A motor's rotor core is built from two packs of 55 sheets, each 27.5 mm long, so we need 2.2 million sheets a year. Datum: the shaft's axis.

- Shaft: seat 16.04 with one keyway, 4 wide and 1 deep, straight through both packs.
- Magnets: eight on each pack, evenly spaced, 8.2 wide with flat backs, 3 thick in the middle and 1.2 at the edges. Their crowns lie at radius 14. They are glued on and must sit at the right angle.
- The stator has twelve teeth. To calm the cogging, one pack's magnets must stand 7.5 degrees from the other's. I want one sheet for both packs.
- Torque reverses, up to 3.9 N m. Each pack must handle as one solid piece.

One sheet can serve both packs if its key lies off centre. The tab in the bore stands 3.75 degrees from a magnet's middle. With the second pack turned over, the two rows are 7.5 degrees apart on one straight keyway. That is half the 15 degree step at which twelve teeth and eight poles cog.

The sheet is M400-50A, 0.5 mm thick, with bonding varnish, so a pack bakes solid without rivets. Bore, tab and outline are stamped together, which keeps the angle true.

Eight flats lie 11 mm from the axis, for magnets 3 mm thick under a 14 mm radius. Between them stand ribs 0.7 mm high, lower than the magnets' 1.2 mm edges, which place each magnet with 0.05 mm of play a side. The bore is 16 mm, a 0.04 mm press on the shaft. The tab is 3.9 mm wide and 0.9 high, so it slides in the keyway and never bottoms.

CAD program (CadQuery, mm):

```python
"""Rotor lamination."""

import math

import cadquery as cq

SHEET = 0.5
POLES, SKEW = 8, 7.5
CORE_FLAT = 11
CORE_BORE = 16
TAB_W = 3.9
TAB_H = 0.9
TAB_R = 0.25
MAGNET_W = 8.2
MAGNET_RIB_H, MAGNET_PLAY = 0.7, 0.05
RIB_R = 0.25


def turned(point, angle):
    x, y = point
    c, s = math.cos(math.radians(angle)), math.sin(math.radians(angle))
    return x * c - y * s, x * s + y * c


POLE_ANGLES = [360 / POLES * k for k in range(POLES)]


def rotor_outline():
    """A flat for each magnet and a rib between them, as (x, y)."""
    half = 180 / POLES
    x, y = turned((CORE_FLAT, MAGNET_W / 2 + MAGNET_PLAY), -half)
    rib = [(x, y), (x + MAGNET_RIB_H, y), (x + MAGNET_RIB_H, -y), (x, -y)]
    return [turned(p, a + half - SKEW / 2) for a in POLE_ANGLES for p in rib]


outline = rotor_outline()
# halfway up the ribs, between their feet and their tips
rib_middle = (math.hypot(*outline[0]) + math.hypot(*outline[1])) / 2

tab = (
    cq.Workplane("XY")
    .box(2 * TAB_H, TAB_W, SHEET, centered=(True, True, False))
    .edges("|Z")
    .fillet(TAB_R)
    .translate((CORE_BORE / 2, 0, 0))
)

lamination = (
    cq.Workplane("XY")
    .polyline(outline)
    .close()
    .extrude(SHEET)
    .edges("|Z")
    .filter(lambda e: math.hypot(e.Center().x, e.Center().y) > rib_middle)
    .fillet(RIB_R)
    .cut(cq.Workplane("XY").circle(CORE_BORE / 2).extrude(SHEET))
    .union(tab)
)

result = lamination
```
